Each end of a lying air tank is closed by one submerged-arc seam, laid from outside only. Something must stay inside to support that weld.
- Shell and dished end both have a 448 mm bore and 4 mm walls, and meet edge to edge.
- It centres the end on the shell before welding, and backs the root of the seam.
- The dished end is straight for 11 mm from the joint, then curves inward.
- Condensate collects along the tank's lowest line. The drain lies in the shell, its hole's edge 41 mm from the nearer joint, and water from both dished ends must get to it.
- It can't be reached after welding. It sits in damp air at up to 10 bar, with the same pressure on all its free faces.
- Two per tank, 800 a year.

A plain hoop does both jobs, except at its gap: it locates the end and lies under the seam. It is a laser-cut strip, 20 x 3 mm, rolled to 448 mm outside, so it needs no tool of its own. It is vessel steel like the parts it joins, because the weld melts into it and it becomes part of the seam.

The 20 mm width puts 10 mm on each side of the joint. That stays on the end's 11 mm straight part; a much wider strip would ride up on the curve and push the end off.

The hoop isn't closed. It stops 2° short of a full turn, which leaves 2 / 360 x π x 442 = 7.7 mm at its bore. Fitted with this gap at the bottom, it lets the condensate run through to the drain. A closed ring would dam water 3 mm deep in each end of the tank.

But the gap also leaves almost 8 mm of the seam without backing, and there a submerged arc would burn through the 4 mm wall. So the seam can't be laid by submerged arc all the way round. The seam's designer is asked to have 80 mm of the joint, centred on the gap, welded by TIG before that run, from outside with full penetration. This puts (80 - 8) / 2 = 36 mm of TIG weld over the hoop on each side. The submerged arc starts and ends midway along these stretches, 18 mm from the gap, and never crosses it. Where it starts and stops it may not reach the root, but there the joint is already welded through. Prove this on a test joint, cut open, before the first tank is welded. The TIG weld is part of the seam, so the model has only the hoop with its open gap.

The model, in FreeCAD:

```python
"""Backing ring. It centres a head on the shell and carries the root of the girth weld; its gap lies at the bottom, where the condensate passes.
Here the tank's axis is z, the joint lies at z = 0, and -y is down."""

import FreeCAD as App
import Part
from FreeCAD import Vector

TANK_D = 456
TANK_WALL = 4
TANK_R = TANK_D / 2
BACKING_R = TANK_R - TANK_WALL
BACKING_W = 20
BACKING_T = 3
BACKING_GAP = 2  # degrees; the joint is welded by TIG here, before the submerged arc

profile = Part.Face(Part.makePolygon([
    Vector(BACKING_R - BACKING_T, 0, -BACKING_W / 2),
    Vector(BACKING_R - BACKING_T, 0, BACKING_W / 2),
    Vector(BACKING_R, 0, BACKING_W / 2),
    Vector(BACKING_R, 0, -BACKING_W / 2),
    Vector(BACKING_R - BACKING_T, 0, -BACKING_W / 2),
]))
ring = profile.revolve(Vector(0, 0, 0), Vector(0, 0, 1), 360 - BACKING_GAP)
ring.rotate(Vector(0, 0, 0), Vector(0, 0, 1), BACKING_GAP / 2 - 90)

result = ring
Part.show(result)
```
